Design the foot of the welded bracket that holds a welding robot's column upright on its moving carriage.

Datum: the column's seat plane is x = 0, and the bracket's middle is y = 0.

- Below: a ground carriage plate with M8 threads at x = 18, 82 and 146, y = ±66, and 6 mm dowels at (50, -66) and (114, 66).
- Above, welded on: an upright bar over x = 0 to 30 and y = ±45, with a 6 mm side plate against each flank, 146 mm long. A sloping plate closes the back, so the bracket becomes a sealed box.
- In front: the column's back lies on the seat plane over y = -51 to 79. It runs down past this plate into an opening in the carriage.
- Moments at the foot, from weight and hard stops: 620 N m across and 350 N m along the travel.
- The column must stand square after welding.
- One per robot, 60 robots a year.

Welding a heavy bar and three plates to one side will bow this plate, so it starts as 12 mm S235 and its underside is faced afterwards, square to the bar's seat, to 11 mm. The six 9 mm holes and two reamed dowel holes are also made after welding, when nothing moves any more. The underside stays free of paint so that it lies flat on the carriage.

The outline is 164 x 156 mm, laser-cut. Its front edge lies at x = 1, 1 mm behind the seat plane, because the column passes it: in an outline flush with that plane, a cut edge a few tenths proud would hold the column off the bar and tilt it. For the same reason, no weld may stand out in front of the bar. The screws sit at y = ±66 and the side plates end at ±51. An M8 head, 13 mm wide, therefore leaves 8.5 mm for the weld and the key. The worst moment, 620 N m, pulls each of the three far screws with about 1,400 N, far below an M8's preload.

A 40 mm hole in the middle vents the box, which would otherwise be sealed while it is welded and painted.

The model, in CadQuery:

```python
"""Bracket sole."""

import cadquery as cq

SIDES = (-1, 1)
CLEAR = {3: 3.4, 4: 4.5, 5: 5.5, 6: 6.6, 8: 9, 10: 11, 12: 13.5}
DOWEL = 6
SOLE_L, SOLE_W, SOLE_T = 164, 156, 11  # 12 plate, faced after welding
SOLE_FRONT = 1  # behind the seat plane, clear of the column
SOLE_BOLTS = [(x, side * 66) for x in (18, 82, 146) for side in SIDES]
SOLE_DOWELS = [(50, -66), (114, 66)]

sole = (
    cq.Workplane("XY")
    .moveTo(SOLE_FRONT + SOLE_L / 2, 0)
    .rect(SOLE_L, SOLE_W)
    .extrude(-SOLE_T)
)

holes = (
    cq.Workplane("XY")
    .pushPoints(SOLE_BOLTS)
    .circle(CLEAR[8] / 2)
    .extrude(-SOLE_T)
    .pushPoints(SOLE_DOWELS)
    .circle(DOWEL / 2)
    .extrude(-SOLE_T)
    .pushPoints([(SOLE_FRONT + SOLE_L / 2, 0)])  # vents the closed box
    .circle(40 / 2)
    .extrude(-SOLE_T)
)

result = sole.cut(holes)
```
